We need the body that holds a robot joint's motor and closes off its gear. Depths run from the gear-side face.
- Gear: a ring with a 53 mm pilot, 2.5 mm long, is clamped on this face by eight M3 screws on a 64 mm circle, which reach 6.5 mm in. Two 3 mm pins stand 2 mm out of it on a 61.5 mm circle, at 112.5° and 292.5° from a screw. The gear's moving parts reach 2.2 mm past the face, except for a 17 mm hub that runs on to the front bearing.
- Stator: 60 mm diameter, from 9 to 27 mm deep, fitted from the rear. Its windings stand 3 mm out at each end, between 45 and 57 mm diameter.
- Front shaft bearing: 24 × 5 mm, starting 4.5 mm deep. It must float along the axis against a 1 mm high spring washer of 31 N.
- Rear: a lid with a 60 mm pilot seats at 31.5 mm, held by three M2 threads on a 64 mm circle, at 58°, 178° and 298° from the same screw as the pins, anticlockwise seen from the gear side.
- All this slides into a 70 mm bore. 2,000 a year.

Gear, stator and bearing must share one axis, so I turn their seats in a single piece of 7075 bar. The outside is 69.7 mm, free in the 70 mm bore.

The stator is bonded into a 60.04 mm bore against a shoulder 9 mm deep. In front of it the bore narrows to 58 mm. That matters for the M3 threads: they are 7.25 mm deep, their drill stops at 8.25 mm, and they keep 1.5 mm of metal inside and 1.3 mm outside. Behind the shoulder the inner wall would be only 0.5 mm.

A 1.8 mm wall separates gear and motor and clears the windings by 1.5 mm. Its hub, 28 mm across, holds the front bearing in a sliding seat, with a lip 2 mm wide for the spring washer. The gear's pins enter 3.1 mm holes, so that only the pilot centres the gear. The 53 mm recess is 2.7 mm deep, 0.5 mm more than the gear's moving parts need.

The part in build123d (millimetres):

```python
"""Large motor case. Its gear-side face lies at Z = -28.5, and depths run from there toward -Z."""

import math
from build123d import *

BOND = 0.04
NIP = 0.12  # only for heights that this part does not use
LEAD_IN = 0.3
PITCH = {2: 0.4, 2.5: 0.45, 3: 0.5, 4: 0.7, 5: 0.8, 6: 1}


class Sizes:
    def __init__(self, **sizes):
        self.__dict__.update(sizes)


class Module(Sizes):
    """One size of joint module. Its axis is Z, the shells' seam is at 0, and the output faces up."""

    def __init__(self, **sizes):
        super().__init__(**sizes)
        self.r = self.d / 2
        self.band_end = self.row + self.band / 2
        self.cover_top = self.flange_foot - 0.5 - self.m
        self.roller_top = self.cover_top - 2
        self.cover_foot = self.roller_top - 1
        self.housing_top = self.cover_foot - NIP
        self.roller_foot = self.roller_top - ROLLER_WIDTH
        self.hub_foot = self.roller_foot + self.plug
        self.plug_top = self.hub_foot - NIP
        self.cup_top = self.roller_foot - self.disc
        self.boss_foot = self.cup_top - self.boss_thick
        self.cup_foot = self.cup_top - self.cup
        self.case_top = self.cup_foot + SPLINE_PILOT
        self.housing_foot = self.case_top + self.teeth - 2
        self.wave_top = self.cup_foot + self.teeth - 1
        self.shaft_top = self.wave_top - INPUT_SEAL_WIDTH
        self.ball_top = self.cup_foot - 1 - WAVE_HIGH  # of the front bearing, which floats
        self.stack_top = self.ball_top - self.ball_width + 0.5
        self.stack_foot = self.stack_top - self.stack
        self.ball_foot = self.stack_foot - 1.5 - self.ball_width  # of the rear bearing, which locates the rotor
        self.back = self.ball_foot + 1
        self.case_foot = self.back + 1
        self.brake_foot = self.back - self.brake_thick
        self.shaft_foot = self.brake_foot - RING_GAP - DISH
        self.code = self.shaft_foot - RING_GAP - OUTPUT_RING[1]  # the encoder rings' face
        self.board = self.back - BRAKE_PLATE - self.standoff
        self.lead_r = self.stator / 2 - 3.5


ROLLER_WIDTH = 8
INPUT_SEAL_WIDTH = 3
SPLINE_PILOT = 2.5
BRAKE_PLATE = 1.5
STUD_THREAD = 4.5
PIN_ANGLES, PIN_IN_CASE = (112.5, 292.5), 2  # two pins through each of the gear's splines
WAVE_HIGH = 1
OUTPUT_RING = (29, 1.1)
DISH = 0.5
RING_GAP = 0.3
STANDOFF_ANGLES = (30, 150, 270)
BUS_NOTCH_ANGLE = 28
LARGE = Module(name="Large", shell=82, d=70, row=7, band=7, rim_m=2.5, rim_length=10, m=3, case_length=35, count=8, pcd=64, pin=3, pin_length=12,
               flange_foot=3.5, face=10.5, link_m=4, link_length=10, link_pcd=38, roller_bore=40, roller=56, hub=45, seal=52, disc=2, plug=3,
               gear=20, ratio=100, cup=19, pitch_d=50.8, teeth=7.5, pilot=53, boss=32, boss_thick=3, spigot=16, cup_m=5, cup_length=16, cup_pcd=24,
               shaft=15, ball=24, ball_width=5, ball_name=6802, wave=(2, 0.3), tube=10, stator=60, air=43, stack=18, rotor_bore=33, winding=3,
               brake=54, brake_thick=8, standoff=10, motor_nm=0.86, brake_nm=1, rated=60, peak=107, speed=180,
               inlet=(-1, 15), outlet=20, pad_r=26.5, bundle=3.5, tie=20, bus_amps=8, motor_amps=11.5)
DOWN = (Align.CENTER, Align.CENTER, Align.MAX)
REAR = Rot(0, 0, BUS_NOTCH_ANGLE)  # turns the rear lid's three threads to 58, 178 and 298 degrees


def broken(outline):
    """An outline of (r, z) or (r, z, chamfer) corners, with its chamfers drawn out."""
    points = []
    for before, corner, after in zip([outline[-1], *outline], outline, [*outline[1:], outline[0]]):
        if len(corner) == 2:
            points.append(corner)
        else:
            points += [tuple(c + (o - c) * corner[2] / math.dist(corner[:2], other[:2]) for c, o in zip(corner[:2], other)) for other in (before, after)]
    return points


def half_section(outline):
    return Plane.XZ * Face(Wire.make_polygon(broken(outline)))


def spaced(count, start=0.0):
    return [(k + start) * 360 / count for k in range(count)]


def on_circle(d, angles, z=0, down=False):
    """Places on a bolt circle, their Z pointing out of the face."""
    return [Rot(0, 0, a) * Pos(d / 2, 0, z) * Rot(180 * down, 0, 0) for a in angles]


def drilled(places, d, depth):
    with Locations(*places):
        Cylinder(d / 2, depth, align=DOWN, mode=Mode.SUBTRACT)


def tapped(places, m, depth):
    """Blind threads, with the tap drill two pitches deeper."""
    drilled(places, m, depth)
    drilled(places, m - PITCH[m], depth + 2 * PITCH[m])


def spline_pin_places(j, z, down=False):
    return on_circle((j.d + j.pilot) / 2, PIN_ANGLES, z, down)


def motor_case_outline(j):
    """The front bearing slides in its hub against the wave washer."""
    r, seat, room, hub, floor, lip = j.r - 0.15, (j.stator + BOND) / 2, j.stator / 2 - 1, j.ball / 2 + 2, j.cup_foot - 2, j.ball / 2 - j.wave[0]
    return [(j.pilot / 2, j.case_top, LEAD_IN), (r, j.case_top, LEAD_IN), (r, j.case_foot, LEAD_IN), (seat, j.case_foot, LEAD_IN), (seat, j.stack_top), (room, j.stack_top),
            (room, floor), (hub, floor), (hub, j.stack_top + 0.5), (j.ball / 2, j.stack_top + 0.5, LEAD_IN), (j.ball / 2, j.ball_top + WAVE_HIGH),
            (lip, j.ball_top + WAVE_HIGH), (lip, j.cup_foot - 0.2), (j.pilot / 2, j.cup_foot - 0.2)]


def case_thread(j):
    return j.case_length - j.cover_top + j.case_top + 1.5 * PITCH[j.m]


j = LARGE

with BuildPart() as case:
    revolve(half_section(motor_case_outline(j)))
    tapped(on_circle(j.pcd, spaced(j.count), j.case_top), j.m, case_thread(j))
    tapped([REAR * p for p in on_circle(j.pcd, STANDOFF_ANGLES, j.case_foot, True)], 2, STUD_THREAD)
    drilled(spline_pin_places(j, j.case_top), j.pin + 0.1, PIN_IN_CASE + 0.5)

result = case.part
```
